A floating cable, 13 mm thick, enters a pool robot from above. Two of these pieces together hold it where it passes the shell, and they are fitted last, with the cable already threaded through.

Datum: cable axis, on the floor of a round recess.
- Recess: 42 mm across at its floor, 1 mm corner radius.
- Floor: 2.5 mm thick, with a 20.2 mm hole, wide enough for the cable's plug.
- Two bosses under the floor at 14.5 mm from the axis, opposite each other, with 2.8 mm holes for 3.5 × 13 mm thread-forming screws.
- Cable pull: 100 N upward, 50 N for each piece.
- The jacket must not be cut or bent over a sharp edge.
- Access from above only; sun and chlorinated water.

Quantity: 60,000 a year.

Because the cable is already in place, the fitting splits along its axis, and both halves come from one injection mould. PP is tough, cheap and indifferent to pool water. Plain PP turns brittle in the sun, so the grade must be UV-stabilised.

Each half has a neck of 20 mm diameter that tapers to 18 mm at its lower end. Pushed into the 20.2 mm hole, the halves are closed on the cable. Three barbs inside stand 0.6 mm into the jacket and hold it against an upward pull without a clamp.

A half-round flange, 3 mm thick and 20 mm in radius, rests on the recess' floor. One screw through it takes the 50 N, which the lever about the flange's outer edge can raise to about 150 N: over about 80 mm² of thread cylinder that is 1.9 MPa.

Above the flange a collar rises another 3 mm, and its bore opens in a 2 mm radius. A straight flare of 0.8 mm over the same 2 mm would open by only about 22°, and a cable pulled further over would bend over its unrounded rim; the radius carries the cable round through 86°. The lower mouth, which would otherwise be a square edge against the jacket, has a 1 mm radius. Both end faces dish toward the bore at 4 to 5°: that gives them their draft in the mould, and the radii run into them without an edge.

The part in build123d (millimetres):

```python
"""Grommet half. One half, put round the cable from above once the shell is in place; the hole in the recess' floor closes its three barbs on the jacket, and its screw takes the pull."""

import math
from build123d import *

CLEAR = {2.9: 3.3, 3.5: 4.0, 4.2: 4.7}
CABLE_D = 13
GROMMET_D = 20
GROMMET_T = 3
GROMMET_SCREW_R = 14.5


def slope(degrees):
    return math.tan(math.radians(degrees))


def polar(r, degrees, centre=(0, 0)):
    return (centre[0] + r * math.cos(math.radians(degrees)), centre[1] + r * math.sin(math.radians(degrees)))


def peg(start, end, d, draft=1.0):
    """A round boss or pin, d across at its start, narrowing toward its end by the draft."""
    way = Vector(end) - Vector(start)
    plane = Plane(start, z_dir=way)
    return Solid.make_cone(d / 2, d / 2 - way.length * slope(draft), way.length, plane) if draft else Solid.make_cylinder(d / 2, way.length, plane)


def grown(points, by):
    """A polygon with every side moved outward."""
    turn = math.copysign(1, sum(a[0] * b[1] - b[0] * a[1] for a, b in zip(points, points[1:] + points[:1])))
    moved = []
    for before, here, after in zip(points[-1:] + points[:-1], points, points[1:] + points[:1]):
        n1, n2 = (Vector(b[1] - a[1], a[0] - b[0]).normalized() * turn for a, b in ((before, here), (here, after)))
        shift = (n1 + n2) * (by / (1 + n1.dot(n2)))
        moved.append((here[0] + shift.X, here[1] + shift.Y, *here[2:]))
    return moved


def point(axis, at, u, v):
    """Across x the two sizes are (y, z), across y (x, z), across z (x, y)."""
    return Vector({"x": (at, u, v), "y": (u, at, v), "z": (u, v, at)}[axis])


def contour(axis, at, points):
    """A polygon across an axis; a corner with a third number is rounded by that radius."""
    spots, bends = [point(axis, at, *p[:2]) for p in points], []
    for before, here, after, corner in zip(spots[-1:] + spots[:-1], spots, spots[1:] + spots[:1], points):
        a, b = (before - here).normalized(), (after - here).normalized()
        half = math.radians(a.get_angle(b)) / 2
        bends.append([p for r in corner[2:] for p in (here + a * (r / math.tan(half)), here + (a + b).normalized() * (r / math.sin(half) - r), here + b * (r / math.tan(half)))] or [here])
    return Wire([e for a, b in zip(bends, bends[1:] + bends[:1]) for e in ([Edge.make_three_point_arc(*a)] if a[1:] else []) + [Edge.make_line(a[-1], b[0])]])


def prism(axis, span, points, draft=0.0):
    """A polygon drawn along an axis; with draft it narrows from the first end of the span to the second."""
    points = list(points)
    first = contour(axis, span[0], points)
    if not draft:
        return Solid.extrude(Face(first), point(axis, span[1] - span[0], 0, 0))
    last = contour(axis, span[1], grown(points, -abs(span[1] - span[0]) * slope(draft)))
    return Solid.make_loft([first, last], ruled=True)


def rounded(axis, at, u, v, r):
    """A rectangle with round corners."""
    (u0, u1), (v0, v1) = sorted(u), sorted(v)
    centres = [(u1 - r, v1 - r), (u0 + r, v1 - r), (u0 + r, v0 + r), (u1 - r, v0 + r)]
    arcs = [[point(axis, at, *polar(r, 90 * k + a, c)) for a in (0, 45, 90)] for k, c in enumerate(centres)]
    return Wire([e for a, b in zip(arcs, arcs[1:] + arcs[:1]) for e in (Edge.make_three_point_arc(*a), Edge.make_line(a[2], b[0]))])


def block(x, y, z, draft=0.0, axis="z", r=0.0):
    """A box between these limits; with draft it narrows from the first limit on the axis to the second; r rounds the edges along the axis."""
    span, u, v = {"x": (x, y, z), "y": (y, x, z), "z": (z, x, y)}[axis]
    (u0, u1), (v0, v1) = sorted(u), sorted(v)
    if not r:
        return prism(axis, span, [(u0, v0), (u1, v0), (u1, v1), (u0, v1)], draft)
    if not draft:
        return Solid.extrude(Face(rounded(axis, span[0], u, v, r)), point(axis, span[1] - span[0], 0, 0))
    d = abs(span[1] - span[0]) * slope(draft)
    return Solid.make_loft([rounded(axis, span[0], u, v, r), rounded(axis, span[1], (u0 + d, u1 - d), (v0 + d, v1 - d), max(r - d, 0.3))], ruled=True)


def turned(points):
    """An outline of (radius, z) turned about z."""
    return Solid.revolve(Face(contour("y", 0, points)), 360, Axis.Z)


bore, neck = CABLE_D / 2, GROMMET_D / 2
barbs = [p for z in (3.5, -0.5, -4.5) for p in ((bore, z), (bore - 0.6, z - 2), (bore, z - 2.2))]
with BuildPart() as half:
    # both mouths are rounded for the cable; the ends dish toward them, which is their draft
    add(turned([(bore, -8.8, 1), (neck - 1, -9), (neck, -4), (neck, GROMMET_T), (neck - 0.5, 6), (bore, 5.8, 2), *barbs]))
    add(turned([(bore + 1, -1), (20, -1), (20, 4), (bore + 1, 4)]) & block((-25, 25), (0, -25), (0, GROMMET_T), 0.7, "y"))
    add(block((-25, 25), (-0.05, -25), (-10, 7)), mode=Mode.INTERSECT)
    add(peg((0, -GROMMET_SCREW_R, -1), (0, -GROMMET_SCREW_R, 4), CLEAR[3.5], 0), mode=Mode.SUBTRACT)

result = half.part
```
